- Four of these carry the upper half of a delivery robot: bin, door, screen and covers.
- Each stands between two 4 mm aluminium plates, 270 mm apart, with a 5.5 mm hole in each plate on the post's axis. M5 x 16 screws come from outside both plates.
- Load: structure, a 10 kg payload and a guest leaning with 200 N make about 450 N. At worst two posts share it. People also push the robot sideways at the top.
- Cables climb along the posts and are strapped to them.
- Circuit boards and radios stand close by, so stay within 30 mm square.
- Upper-body mass should be low.
- 12,000 a year.

A standard 20 x 20 mm slotted profile in 6063-T6 does this with two operations: sawing to 270 mm and tapping both ends. The profile already has a 4.2 mm core hole, which is the right pilot for M5, so nothing needs drilling.

The vertical load is small, 225 N on a post at worst. Sideways pushes matter more, and there the square foot helps: it bears on the plate out to 10 mm from the screw on every side, where a slim round pillar would tilt sooner.

The threads run 15 mm deep. An M5 x 16 screw through a 4 mm plate enters 12 mm, so it cannot bottom. The flat sides give cable straps a seat that does not roll. Aluminium keeps the mass down at this height.

CAD program (CadQuery, mm):

```python
"""Post."""

import math

import cadquery as cq

POST = 20
POST_L = 270


def turned(point, angle):
    x, y = point
    c, s = math.cos(math.radians(angle)), math.sin(math.radians(angle))
    return x * c - y * s, x * s + y * c


def thread_depth(d):
    return 2.5 * d


def post_outline():
    """20 x 20 profile with four slots of 6."""
    half = [(POST / 2, 0.6 - POST / 2), (POST / 2, -3.1), (8.2, -3.1), (8.2, -5.5), (6.7, -5.5), (4, -2.8)]
    side = half + [(x, -y) for x, y in half[::-1]]
    return [turned(p, 90 * k) for k in range(4) for p in side]


length = POST_L

result = (
    cq.Workplane("XY")
    .polyline(post_outline())
    .close()
    .extrude(length)
    .faces(">Z")
    .workplane(origin=(0, 0, 0))
    .hole(2 * 2.1)
    .faces(">Z")
    .workplane(origin=(0, 0, 0))
    .hole(2 * 2.5, thread_depth(6))
    .faces("<Z")
    .workplane(origin=(0, 0, 0))
    .hole(2 * 2.5, thread_depth(6))
)
```
